A motor-driven arm in a balance lowers a ring-shaped calibration weight onto the weighing cell, then lets go of it. Positions are from the arm's pivot.

- Pivot: a 3 mm pin between bracket walls 44 mm apart.
- Cam: its top is 22 mm behind and 7.5 mm below the pivot when the weight is parked, and drops 2 mm in half a turn. It lies 15.5 to 20 mm right of the middle.
- Weight: 100 g, 48 mm across, axis 64 mm behind, underside 4 mm up when parked. It comes to rest 2 mm lower on a 20 mm cup, and must then be free of the arm.
- The arm must centre the weight front to back.
- A leaf spring presses the parked weight down with 3 N.
- Fixed posts beside the weight begin 7 mm above the pivot.
- A light barrier must tell parked from lowered: 6 mm slot, centred 32 mm behind, from 27 to 34.5 mm down.
- 3,000 a year.

The arm has to reach round the cup and carry the weight on both sides, so it is a channel folded from 1.5 mm sheet: two arms joined by a web that rides on the cam. In 304 stainless there is no coating for the cam to wear off.

The lever ratio is 64 / 22 = 2.9, so the cam's 2 mm becomes 5.8 mm at the weight's axis. The weight settles after 2 mm and the arms go on; even at the side nearest the pivot their seats end about 2.6 mm below it.

Each arm has a flat seat between two sloping horns, 1.5 mm high, which centre the weight and stay 1.5 mm below the posts. Even with the cam's whole 4 x 64 / 22 = 12 N on one pivot, 12 mm from the web, an arm 8 mm deep sees 9 MPa.

The channel is 43.2 mm wide, 0.4 mm a side inside the bracket. Its 3.08 mm pivot holes are reamed together. A vane folded down from the web dips 1 mm into the light barrier when parked and about 4 mm when lowered.

The model, in CadQuery:

```python
"""Lifter. Two arms whose horns centre the weight, a web that rides on the cam, and a vane for the light barrier.

The origin lies on the weight's axis, 64 mm behind the pivot and 60 mm below it; y runs to the back and z up.
"""

from math import sqrt
import cadquery as cq

BLOCK_Z = (18, 60)
SHEET_T = 1.5
CUP_T = 2
WEIGHT_D = 48
WEIGHT_LIFT = 2
WEIGHT_Z = BLOCK_Z[1] + CUP_T + WEIGHT_LIFT
PIVOT_Y = -64
PIVOT_Z = 60
PIVOT_D = 3.08
CAM_Y = -42
CAM_Z = 43.5
CAM_D = 16
CAM_THROW = 1
LIFTER_X = 21.6
LIFTER_Z = CAM_Z + CAM_THROW + CAM_D / 2
VANE_Y = -33
VANE_Z = 32


def bend_mid(at, radius, quadrant):
    """The middle of a right-angled bend about the point at."""
    return tuple(c + q * radius * sqrt(0.5) for c, q in zip(at, quadrant))


web, root, top = (CAM_Y - 10, VANE_Y), LIFTER_Z + 2 * SHEET_T, WEIGHT_Z
seat = round(sqrt((WEIGHT_D / 2) ** 2 - (LIFTER_X - SHEET_T) ** 2), 1) + 0.3
cradle = [(seat + 4, top + 1.5), (seat + 1.5, top + 1.5), (seat, top)]

# The web of a sheet channel with its two bends
flat = LIFTER_X - 2 * SHEET_T
inner = LIFTER_X - SHEET_T
channel = (
    cq.Workplane("XZ", origin=(0, web[1], 0))
    .moveTo(-flat, LIFTER_Z)
    .lineTo(flat, LIFTER_Z)
    .threePointArc(bend_mid((flat, root), 2 * SHEET_T, (1, -1)), (LIFTER_X, root))
    .lineTo(inner, root)
    .threePointArc(bend_mid((flat, root), SHEET_T, (1, -1)), (flat, LIFTER_Z + SHEET_T))
    .lineTo(-flat, LIFTER_Z + SHEET_T)
    .threePointArc(bend_mid((-flat, root), SHEET_T, (-1, -1)), (-inner, root))
    .lineTo(-LIFTER_X, root)
    .threePointArc(bend_mid((-flat, root), 2 * SHEET_T, (-1, -1)), (-flat, LIFTER_Z))
    .close()
    .extrude(web[1] - web[0])
)

# The arms, with the cradle for the weight
arm = [
    (web[0], root), (web[1], root), (web[1], root + 1), (seat + 4, top - 5),
    *cradle, *[(-y, z) for y, z in reversed(cradle)],
    (-seat - 7, top), (PIVOT_Y - 4, top), (PIVOT_Y - 4, root + 0.5), (web[0], root + 0.5),
]
lifter = channel
for x in (-LIFTER_X, LIFTER_X - SHEET_T):
    lifter = lifter.union(cq.Workplane("YZ", origin=(x, 0, 0)).polyline(arm).close().extrude(SHEET_T))

# The vane, bent down from the web
vane_bend = (VANE_Y, LIFTER_Z - SHEET_T)
vane = (
    cq.Workplane("YZ")
    .moveTo(VANE_Y, LIFTER_Z + SHEET_T)
    .threePointArc(bend_mid(vane_bend, 2 * SHEET_T, (1, 1)), (VANE_Y + 2 * SHEET_T, LIFTER_Z - SHEET_T))
    .lineTo(VANE_Y + 2 * SHEET_T, VANE_Z)
    .lineTo(VANE_Y + SHEET_T, VANE_Z)
    .lineTo(VANE_Y + SHEET_T, LIFTER_Z - SHEET_T)
    .threePointArc(bend_mid(vane_bend, SHEET_T, (1, 1)), (VANE_Y, LIFTER_Z))
    .close()
    .extrude(4, both=True)
)
lifter = lifter.union(vane)

# Pivot holes through both arms
pivot = (
    cq.Workplane("YZ", origin=(0, PIVOT_Y, PIVOT_Z))
    .circle(PIVOT_D / 2)
    .extrude(LIFTER_X + 1, both=True)
)
result = lifter.cut(pivot)
```
